A full-width handle for the drawers of a tool cabinet, 16,000 a year. Sizes are down from the handle's top and back from the drawer's face plane.

- It mounts on a 0.8 mm steel wall that stands 17.2 to 18 mm back. At the top the wall turns forward in a flange, upper face 1.7 mm down, front edge 9 mm back, 485 mm long.
- Rivets: 4 mm, 223.5 mm either side of centre, 9.5 mm down.
- Fingers come in from below, between the handle and the wall, and pull with up to 200 N when the drawer is locked.
- The opening is 495 mm wide, and a 2 mm thick moulded cap closes each end. Each cap has tongues 3.0 mm thick and 31 mm high over all, and a barb that catches in a 5 mm hole, 16 mm from the end and 23 mm down.
- Handled with oily hands; bare edges must not rust.

The section is the same along the whole length, so I extrude it in 6063-T6, saw it to 487 mm, drill it and anodise it.

It is a hook. The grip plate is 34 mm high and 6 mm thick, hollow with 1.4 mm walls, and the hollow takes the caps' tongues. It stands 2 mm proud of the face and leaves 13 mm behind it for fingertips. The top arm has a slot 1.4 mm high that slides over the steel flange with 0.3 mm of play on either side, and a ledge below catches the flange's front 4 mm.

A 1.2 mm lip hangs 13.6 mm down behind the wall and takes the pulling force. Pulled 25 mm down, the grip loads its tip with 200 x 23 / 13 = 350 N. Over 200 mm that is 350 x 13.6 / 48 = 99 MPa, against a yield of about 170.

The rivet holes go through this lip near the ends, away from the fingers.

CAD program (OpenSCAD, mm):

```openscad
// Pull.

$fn = 96;
eps = 0.01;

T = 0.8;
FRONT_T = 18;
PULL_L = 487;
PULL_H = 34;
PULL_PROUD = 2;
PULL_TOP = 5;
PULL_LEG = 6;
GROOVE_DROP = 26;
PULL_WALL = 1.4;
PULL_PLAY = 0.3;
PULL_FLANGE = 9;
LIP_T = 1.2;  // the pull's rear lip
LIP_H = 15;
PULL_RIVETS = [for (end = [1, -1]) [end * (PULL_L / 2 - 20), FRONT_T + LIP_T, -9.5]];  // at its ends, away from the fingers
CATCH_IN = 16;  // the hole for the cap's barb
CATCH_DROP = 23;
CATCH_D = 5;
PULL_HOLES = [  // drilled from behind: place, diameter, wall
    for (at = PULL_RIVETS) [at, 4.2, LIP_T],
    for (end = [1, -1])
        [[end * (PULL_L / 2 - CATCH_IN), PULL_LEG - PULL_PROUD, -CATCH_DROP], CATCH_D, PULL_WALL]
];

tip = FRONT_T - PULL_FLANGE - 0.8;
lip = FRONT_T - 5;
roof = -PULL_WALL;
seat = -PULL_WALL - T - 2 * PULL_PLAY;

// Rounds every corner, inner and outer.
module rounded(r) {
    offset(r = r) offset(r = -2 * r) offset(delta = r) children();
}

// The hooked outline that the pull and its caps share.
module pull_outline() {
    y0 = -PULL_PROUD;
    y1 = FRONT_T + LIP_T;
    leg = PULL_LEG - PULL_PROUD;
    foot = -PULL_H;
    under = -PULL_TOP;
    polygon([[y0, 0], [y0, foot], [leg, foot], [leg, under], [y1, under], [y1, 0]]);
}

module pull_hollow() {
    translate([PULL_LEG / 2 - PULL_PROUD, -PULL_H / 2])
        square([PULL_LEG - 2 * PULL_WALL, PULL_H - 2 * PULL_WALL], center = true);
}

module rear_lip() {
    translate([FRONT_T + LIP_T / 2, (roof - LIP_H) / 2])
        square([LIP_T, LIP_H - PULL_WALL], center = true);
}

// takes the front's flange
module track() {
    polygon([[FRONT_T, roof], [tip, roof], [tip, seat], [lip, seat], [lip, -PULL_H], [FRONT_T, -PULL_H]]);
}

// The pull's section, with y across and z up.
module section() {
    difference() {
        union() {
            difference() {
                rounded(0.6) pull_outline();
                rounded(0.8) pull_hollow();
                translate([-PULL_PROUD - 1.6, -GROOVE_DROP]) circle(r = 2);
            }
            rounded(0.5) rear_lip();
        }
        rounded(0.4) track();
    }
}

module pull() {
    difference() {
        translate([-PULL_L / 2, 0, 0])
            rotate([90, 0, 90])
                linear_extrude(height = PULL_L) section();
        for (hole = PULL_HOLES)
            translate(hole[0])
                rotate([90, 0, 0])
                    translate([0, 0, -eps])
                        cylinder(d = hole[1], h = hole[2] + 2 * eps);
    }
}

pull();
```
